Inside a motor's aluminium tube, this part carries the shaft's rear bearing and a brake. Sizes in mm, depths rearward from the tube's inner stop.

- Tube: bore 93 H7 behind the stop; an M4 set screw comes through its wall at depth 5.
- Bearing: 28 outside, depth 0 to 8, sliding endways on a wave washer 1 thick.
- Brake: 64 across, seated at depth 16, centred on its outside; three M4 screws at radius 27.5, at 30°, 150° and 270° from the set screw, counter-clockwise seen from the stator. Torque 2 N m. Its 45 mm disc spins just behind the seat.
- Stator winding: reaches back to depth 7, between radii 29 and 41.
- Three 3.2 mm phase leads and a 2 mm sensor lead must pass from the stator to the rear.
- At assembly the tube slides over the rotor. The shaft, 11.96 across, must be guided so that the magnets, with a 0.7 gap all round, don't touch the stator.
- Up to 110 °C; 5,000 a year.

Bearing and brake must share one axis with the tube. I die-cast the bracket in A380, then turn rim, bearing seat and shaft hole in one chucking, and the brake's bore, which opens rearward, in a second, gripped true on the finished rim. Being aluminium in an aluminium tube, its shrink fit hardly loosens with heat: at 110 °C the tube has outgrown it by 0.013 mm. The rim is 93.1 h7, 0.03 to 0.1 mm over the bore, so it still grips, and a shallow 4.2 mm hole in it takes the set screw, which locks it against the brake's torque.

The web is 3.5 mm thick, with a rim and a hub toward the stator. Three curved windows, 6 mm wide, let the leads through. Behind the web a round guard does two jobs: its 64.1 mm bore centres the brake, and its wall keeps the leads off the spinning disc.

The shaft hole is 12.5 mm. That leaves 0.27 mm of play per side, well under the 0.7 mm magnet gap, so as long as the tube is held straight, the shaft touches here before the magnets can reach the stator.

CAD program (FreeCAD, mm):

```python
"""Bearing bracket. Carries rear bearing and brake inside the tube, so that brake and leads are fitted in sight from its open end.
The tube's inner stop lies at z = -69, with the stator toward +Z and the set screw toward +X."""

import math
import FreeCAD as App
import Part
from FreeCAD import Vector

STOCK, CORE_STOCK = 0.5, 0.8  # on cast faces and in cored seats that are machined
LEAD_IN, SMALL_LEAD_IN = 0.5, 0.3
DRAFT = 1
CORE_DRAFT = 2
FLOOR = 3.5
EDGE_R, BLEND_R = 1, 1.5
SHRINK = 0.1  # stator and bearing bracket: the tube goes on at 120 C, and keeps its grip to 110 C
REAR_BEARING, REAR_BEARING_Z = (12, 28, 8), -77  # 6001
ORIGIN, UP = Vector(0, 0, 0), Vector(0, 0, 1)


def polar(r, angle, about=(0, 0)):
    return about[0] + r * math.cos(math.radians(angle)), about[1] + r * math.sin(math.radians(angle))


SCREW_BOSS_R = 4.8
BRACKET_SEAT_D = 93
BRACKET_BACK, BRACKET_FRONT, BRACKET_RIM_R, BRACKET_HUB_R, BRACKET_RELIEF_R, BRACKET_HOLE_D = -82, -69, 43.2, 17.5, 10, 12.5
BRACKET_D, BRACKET_WEB = BRACKET_SEAT_D + SHRINK, BRACKET_BACK + FLOOR
BRACKET_SCREW_Z, BRACKET_SCREW_R = -74, 45  # an M4 set screw in a dimple takes the brake's torque
WINDOW_R, WINDOW_W, WINDOW_ARC, GUARD_R, GUARD_END = 39, 6, 44, 34.7, -93
WAVE_WASHER = (21, 27.6, 1)
REAR_SEAT_FLOOR = REAR_BEARING_Z - WAVE_WASHER[2]
REAR_RELIEF_FLOOR = REAR_SEAT_FLOOR - 1
STATOR_KEYWAY_W = 4.2
BRAKE_D = 64
BRAKE_Z = -85
BRAKE_SCREW_R = 27.5
BRAKE_ANGLES = (0, 120, 240)
BRAKE_PILOT_D = BRAKE_D + 0.1
RELEASE_TURN = 30


def lean(height, angle=DRAFT):
    return abs(height) * math.tan(math.radians(angle))


def outline(corners):
    """A closed face through corners (radius, height) or (radius, height, fillet)."""
    points = [Vector(corner[0], 0, corner[1]) for corner in corners]
    edges, ends = [], []
    for i, (u, v, *radius) in enumerate(corners):
        start = end = points[i]
        if any(radius):
            back = (points[i - 1] - points[i]).normalize()
            ahead = (points[(i + 1) % len(points)] - points[i]).normalize()
            half = back.getAngle(ahead) / 2
            start = points[i] + back * (radius[0] / math.tan(half))
            end = points[i] + ahead * (radius[0] / math.tan(half))
            middle = points[i] + (back + ahead).normalize() * (radius[0] / math.sin(half) - radius[0])
            edges.append(Part.Arc(start, middle, end).toShape())
        ends.append((start, end))
    for i in range(len(ends)):
        edges.append(Part.LineSegment(ends[i - 1][1], ends[i][0]).toShape())
    return Part.Face(Part.Wire(Part.sortEdges(edges)[0]))


def turned(corners, angle=360):
    """Revolves a profile of (radius, height) about the Z axis, with its seam at a brake pad."""
    return outline(corners).revolve(ORIGIN, UP, angle).rotated(ORIGIN, UP, RELEASE_TURN)


def peg(r, tip, root, draft=CORE_DRAFT, corner=0):
    """A cast boss or cored hole of radius r at its tip, growing toward its root."""
    return turned([(0, tip), (r, tip, corner), (r + lean(root - tip, draft), root), (0, root)])


def seat(d, mouth, floor):
    """A bored seat with its lead-in."""
    inward = math.copysign(LEAD_IN, floor - mouth)
    return turned([(0, mouth), (d / 2 + LEAD_IN, mouth), (d / 2, mouth + inward), (d / 2, floor), (0, floor)])


def at_brake_pads(shape):
    """Copies of a shape on the Z axis, one at each brake pad."""
    first = shape.translated(Vector(*polar(BRAKE_SCREW_R, RELEASE_TURN), 0))
    return [first.rotated(ORIGIN, UP, -angle) for angle in BRAKE_ANGLES]


def window():
    """A drafted arc slot through the web, narrower toward the back."""
    half, narrow = WINDOW_W / 2, lean(FLOOR, 2 * CORE_DRAFT)
    slot = turned([(WINDOW_R - half, BRACKET_WEB), (WINDOW_R + half, BRACKET_WEB),
                   (WINDOW_R + half - narrow, BRACKET_BACK), (WINDOW_R - half + narrow, BRACKET_BACK)], WINDOW_ARC)
    slot = slot.rotated(ORIGIN, UP, -WINDOW_ARC / 2)
    centre = Vector(WINDOW_R, 0, BRACKET_BACK)
    end = Part.makeCone(half - narrow, half, FLOOR, centre, UP, 180)
    ends = [end.rotated(ORIGIN, UP, RELEASE_TURN + WINDOW_ARC / 2),
            end.rotated(centre, UP, 180).rotated(ORIGIN, UP, RELEASE_TURN - WINDOW_ARC / 2)]
    return slot.fuse(ends).removeSplitter()


def bracket_casting():
    """A web with rim and hub toward the stator, three windows for the leads, and a guard that centres the brake and keeps the leads off its disc"""
    front, rim, pilot, hole = BRACKET_FRONT + STOCK, BRACKET_D / 2 + STOCK, BRAKE_PILOT_D / 2 - 0.4, BRACKET_HOLE_D / 2 - CORE_STOCK
    casting = turned([(hole, BRACKET_BACK), (pilot - 0.5, BRACKET_BACK, EDGE_R), (pilot, GUARD_END), (GUARD_R, GUARD_END), (GUARD_R + 0.4, BRACKET_BACK, 0.6),
                      (rim + 0.3, BRACKET_BACK), (rim, front), (BRACKET_RIM_R + 0.4, front), (BRACKET_RIM_R, BRACKET_WEB, 0.8),
                      (BRACKET_HUB_R + 0.4, BRACKET_WEB, BLEND_R), (BRACKET_HUB_R, front), (hole + 0.8, front)])
    casting = casting.cut(peg(REAR_BEARING[1] / 2 - CORE_STOCK, REAR_SEAT_FLOOR + STOCK, front))
    casting = casting.cut(peg(BRACKET_RELIEF_R, REAR_RELIEF_FLOOR, front, corner=0.6))
    casting = casting.fuse(at_brake_pads(peg(SCREW_BOSS_R, BRAKE_Z - STOCK, BRACKET_BACK + 1))).removeSplitter()
    opening = window()
    for angle in BRAKE_ANGLES:
        casting = casting.cut(opening.rotated(ORIGIN, UP, angle))
    return casting


r = BRACKET_D / 2
bracket = bracket_casting()
bracket = bracket.common(turned([(0, GUARD_END - 1), (r, GUARD_END - 1), (r, BRACKET_FRONT - SMALL_LEAD_IN), (r - SMALL_LEAD_IN, BRACKET_FRONT), (0, BRACKET_FRONT)]))
bracket = bracket.cut(seat(REAR_BEARING[1], BRACKET_FRONT, REAR_SEAT_FLOOR))
bracket = bracket.cut(seat(BRACKET_HOLE_D, REAR_RELIEF_FLOOR, BRACKET_BACK))
bracket = bracket.cut(seat(BRAKE_PILOT_D, GUARD_END, BRAKE_Z))
for screw_hole in at_brake_pads(Part.makeCylinder(2, BRACKET_WEB - BRAKE_Z, Vector(0, 0, BRAKE_Z))):
    bracket = bracket.cut(screw_hole)
bracket = bracket.cut(Part.makeCylinder(STATOR_KEYWAY_W / 2, r - BRACKET_SCREW_R + 1, Vector(BRACKET_SCREW_R, 0, BRACKET_SCREW_Z), Vector(1, 0, 0)))

result = bracket.removeSplitter()
Part.show(result)
```
